Design the piece that holds a small gearmotor, shaft up, in the foot of a tubular column, and carries the bearing housing of a lifting screw. Heights are in mm from the gearhead's front face, up positive.

- Gearhead: 28 diameter, 30 long; boss 16 by 2; shaft 6; four M3 threads, 5 deep, on a 22 circle.
- Motor can: 36 diameter, from −30 down.
- Column: bored 41.4, ending at −57. An M5 radial screw at −11 can reach in to radius 19.15.
- Below the column's end the piece must pass a 44.3 hole.
- Bearing housing: M34 × 1 internal thread, 12 deep, its rim at −5.
- A coupling turns from 5 upward.
- Loads: 330 N up or down through the housing, 0.35 N m of torque.
- The motor must come out for service, and the screw must find its groove at any angle.
- 200 a year.

Everything here shares one axis: motor, column bore and bearing housing. So I turn it from 6061 bar. The outside is 41.3 mm, a sliding fit in the column. A 44 mm flange stops on the column's end and takes the upward 330 N.

The downward 330 N falls on the M5 screw. It ends in a groove all the way round, 5.1 mm wide and 1.5 mm deep, so the angle does not matter. Tightened to 2 N m on the groove's floor, it presses with about 2 / (0.2 × 0.005) = 2000 N. With a friction of 0.15 at its point and at the bore opposite, that holds 2 × 0.15 × 2000 = 600 N. It also holds the 0.35 N m, which is only 18 N at the groove's floor. Should the mount slip, the groove's flank stops on the screw. The flank is flat and the screw round, so they meet on a line and the flank dents. At about 800 MPa, 330 N needs 0.4 mm² of dent, and the 0.9 mm of depth that the screw's chamfer leaves has room for it.

The gearhead is centred in a 28.1 mm pocket. The can has 36.5 mm, so it locates nothing, and the wall round it is 2.4 mm. The end plate is 4 mm thick, with four countersunk holes that keep the screw heads clear of the coupling. The M34 spigot runs from −5 to 4, with a relief at its shoulder so that the housing seats squarely.

The part in OpenSCAD (millimetres):

```openscad
// Motor mount. About the gearhead's front face.

$fn = 96;
eps = 0.01;

EDGE = 0.5;  // lead-in on bores, spigots and thread starts
SMALL_EDGE = 0.3;  // and on thin walls
SLIP = 0.1;  // play of a turned spigot that is pinned or bonded
RELIEF = 2.5;  // width of a thread relief
RELIEF_OUT = 1.5;  // an outside relief is so many pitches narrower than its thread
FINE = 1;  // pitch of the spigot's thread
CLEAR = 3.4;  // clearance hole for M3
LAND_Z = 55;
GEAR_Z = 99;  // front face of the gearhead
GEAR_D = 28;
GEAR_L = 30;
GEAR_BOSS_D = 16;
GEAR_BOSS_H = 2;
GEAR_PCD = 22;
MOTOR_D = 36;
DRIVE_SEAT = 41.4;  // bored in the column's foot for the motor mount and the bearing housing
DRIVE_D = DRIVE_SEAT - SLIP;
MOUNT_FLANGE_D = 44;  // stops on the column's end, and passes the 44.3 hole below it
MOUNT_FLANGE_H = 2;
MOUNT_PLATE = 4;
MOUNT_HOLE = 8;
MOUNT_CLEAR = 0.5;  // the can and the gearhead's boss stand clear
MOUNT_THREAD = 34;
MOUNT_SPIGOT = 9;  // carries the bearing housing
MOUNT_SCREW_Z = 88;
MOUNT_SCREW_L = 5;
SINK_D = 6.8;  // countersink for ISO 10642 M3
HOUSING_Z = GEAR_Z + MOUNT_PLATE - MOUNT_SPIGOT;
COLUMN_D = 48.3;
COLUMN_SPIGOT = 13;
GROOVE_W = 5.1;

stop = LAND_Z - COLUMN_SPIGOT - GEAR_Z;
shoulder = HOUSING_Z - GEAR_Z;
foot = stop - MOUNT_FLANGE_H;
can_top = MOUNT_CLEAR - GEAR_L;

// Half section: radius along x, height along y.
module section() {
    flange_r = MOUNT_FLANGE_D / 2;
    drive_r = DRIVE_D / 2;
    thread_r = MOUNT_THREAD / 2;
    relief_r = (MOUNT_THREAD - RELIEF_OUT * FINE) / 2;
    neck = shoulder + RELIEF;
    groove_z = MOUNT_SCREW_Z - GEAR_Z;
    floor_r = COLUMN_D / 2 - MOUNT_SCREW_L;
    can_r = (MOTOR_D + MOUNT_CLEAR) / 2;
    gear_r = (GEAR_D + SLIP) / 2;
    boss_r = (GEAR_BOSS_D + MOUNT_CLEAR) / 2;
    boss_top = GEAR_BOSS_H + MOUNT_CLEAR / 2;

    polygon([
        // flange
        [flange_r - SMALL_EDGE, foot],
        [flange_r, foot + SMALL_EDGE],
        [flange_r, stop],
        [drive_r, stop],
        // the mount screw tightens on the groove's floor
        [drive_r, groove_z - GROOVE_W / 2],
        [floor_r, groove_z - GROOVE_W / 2],
        [floor_r, groove_z + GROOVE_W / 2],
        [drive_r, groove_z + GROOVE_W / 2],
        [drive_r, shoulder - EDGE],
        [drive_r - EDGE, shoulder],
        // outside thread with its relief at the shoulder
        [relief_r, shoulder],
        [relief_r, neck],
        [thread_r, neck],
        [thread_r, MOUNT_PLATE - EDGE],
        [thread_r - EDGE, MOUNT_PLATE],
        // bores, from the plate down
        [MOUNT_HOLE / 2, MOUNT_PLATE],
        [MOUNT_HOLE / 2, boss_top],
        [boss_r, boss_top],
        [boss_r, 0],
        [gear_r, 0],
        [gear_r, can_top + EDGE],
        [gear_r + EDGE, can_top],
        [can_r, can_top],
        [can_r, foot + EDGE],
        [can_r + EDGE, foot]
    ]);
}

// Countersunk screw hole through the plate.
module screw_hole() {
    translate([0, 0, -eps])
        cylinder(d = CLEAR, h = MOUNT_PLATE + 2 * eps);
    translate([0, 0, MOUNT_PLATE - SINK_D / 2])
        cylinder(r1 = 0, r2 = SINK_D / 2 + eps, h = SINK_D / 2 + eps);
}

difference() {
    rotate_extrude() section();
    for (a = [45 : 90 : 315])
        rotate([0, 0, a])
            translate([GEAR_PCD / 2, 0, 0])
                screw_hole();
}
```
